- Draws 3.5 W from a pluggable module that slides in beneath it, keeping the module under 70 °C.
- Air: 2 m/s along the port, up to 45 °C here.
- Datum: top of the port's roof, at the middle of its window; mm.
- Roof window: 14.1 wide, 30.8 long, in 0.25 sheet. It locates this part.
- Module top: 0.6 below the datum at its lowest. It enters lengthwise from the front and must lift this part by about 0.3 and slide under it, dry, 100 times.
- Two spring straps, 1.9 wide, cross at 8 before and behind the middle. They press at 0.5 above the datum, 11 N together, and rise toward the sides.
- Clip rails stand 9.65 either side of the centre.
- Room: 10.9 above the roof. Mass: 7 g at most.
- Quantity: 200,000 a year.

Plain fins 45 mm long would take only about 26 W/m²K at this air speed and run 38 K above the air. Short pins restart the flow: 48 of them and the base give 2,800 mm², or about 16 K at an assumed 80 W/m²K. That is still to be tested.

I use 6063 aluminium, 5 g where copper would be 17. An extrusion with four fins is sawn to 45.4 mm and cross-cut with slitting saws into three groups of four by four. Two grooves 2.2 mm wide between the groups take the straps, with their floors 0.5 mm above the roof. The cutting time is the cost to watch.

The pad, 13.7 x 30.4 mm, leaves 0.2 mm of play in the window. It is 0.9 deep, so it hangs 0.3 into the module's path. Ramps of 30 degrees at both ends lift it, and let it be fitted either way round. The pad is milled flat for the dry contact, and nickel plating takes the rubbing.

CAD program (FreeCAD, mm):

```python
"""Heat sink."""

from math import radians, tan
import FreeCAD as App
import Part
from FreeCAD import Vector

SHEET = 0.25
PORT_H = 8.9
MODULE_H = 8.5
FLOOR = 0.85
ROOF = FLOOR + PORT_H + SHEET
FOIL = 0.05
SINK_L = 45.4
SINK_W = 19
SINK_H = 8.7
RIDGE, BASE, WEB, CHANNEL = 1.4, 1.1, 0.5, 3
FINS, FIN_ROOT, FIN_TIP, FIN_R = (7.6, 3.6), 1.45, 1.3, 0.2
ROW_PITCH, CROSS_CUT, GROUPS, GROUP_ROWS, GROOVE = 3.2, 1.8, 3, 4, 2.2
GROUP_PITCH = (GROUP_ROWS + 1) * ROW_PITCH
LIFT = 0.3
PAD_W = 13.7
PAD_STEP = 0.15
RAMP_ANGLE = 30
PAD_L, PAD_H = 30.4, ROOF - FLOOR - FOIL - MODULE_H + LIFT


def both_ways(half):
    """Corners and their mirror image about u = 0."""
    return half + [(-u, v) for u, v in half[::-1]]


def is_root(edge):
    """Whether a lengthwise edge is at the root of a fin or the bottom of the channel."""
    c = edge.CenterOfMass
    at_fin = abs(c.z - RIDGE) < 0.001 and CHANNEL / 2 + 0.1 < abs(c.x) < SINK_W / 2 - 0.1
    at_channel = abs(c.z - WEB) < 0.001 and abs(abs(c.x) - CHANNEL / 2) < 0.001
    return at_fin or at_channel


def lengthwise(shape):
    """The edges that run the whole length of the extrusion."""
    return [e for e in shape.Edges if abs(e.CenterOfMass.y) < 0.001]


def prism(points, direction):
    """Closed polygon, extruded."""
    return Part.Face(Part.makePolygon(points + points[:1])).extrude(direction)


def slots(count, pitch, width, bottom):
    """Row of cutters across the sink, centred on its length."""
    first = -(count - 1) * pitch / 2 - width / 2
    return [Part.makeBox(2 * SINK_W, width, SINK_H, Vector(-SINK_W, first + i * pitch, bottom))
            for i in range(count)]


# The extrusion: pad, base, four fins and the middle channel
fin = both_ways([(FIN_ROOT / 2, RIDGE), (FIN_TIP / 2, SINK_H)])
section = both_ways([(PAD_W / 2, -PAD_H), (PAD_W / 2, 0), (SINK_W / 2, 0), (SINK_W / 2, RIDGE),
                     *[(x + u, z) for x in FINS for u, z in fin], (CHANNEL / 2, RIDGE), (CHANNEL / 2, WEB)])
sink = prism([Vector(x, SINK_L / 2, z) for x, z in section], Vector(0, -SINK_L, 0))
sink = sink.makeFillet(FIN_R, [e for e in lengthwise(sink) if abs(e.CenterOfMass.z - SINK_H) < 0.001])
sink = sink.makeFillet(FIN_R / 2, [e for e in lengthwise(sink) if is_root(e)])

ramp = (PAD_H - PAD_STEP) / tan(radians(RAMP_ANGLE))
pad_end = prism(
    [Vector(-SINK_W, y, z) for y, z in [
        (SINK_L, 0), (PAD_L / 2, 0), (PAD_L / 2, -PAD_STEP), (PAD_L / 2 - ramp, -PAD_H), (SINK_L, -PAD_H)]],
    Vector(2 * SINK_W, 0, 0),
)
cross_cuts = slots(GROUPS * (GROUP_ROWS + 1), ROW_PITCH, CROSS_CUT, BASE)
# for the clip's straps
grooves = slots(GROUPS - 1, GROUP_PITCH, GROOVE, WEB)

result = sink.cut(pad_end).cut(pad_end.mirror(Vector(0, 0, 0), Vector(0, 1, 0)))
result = result.cut(cross_cuts).cut(grooves).removeSplitter()
Part.show(result)
```
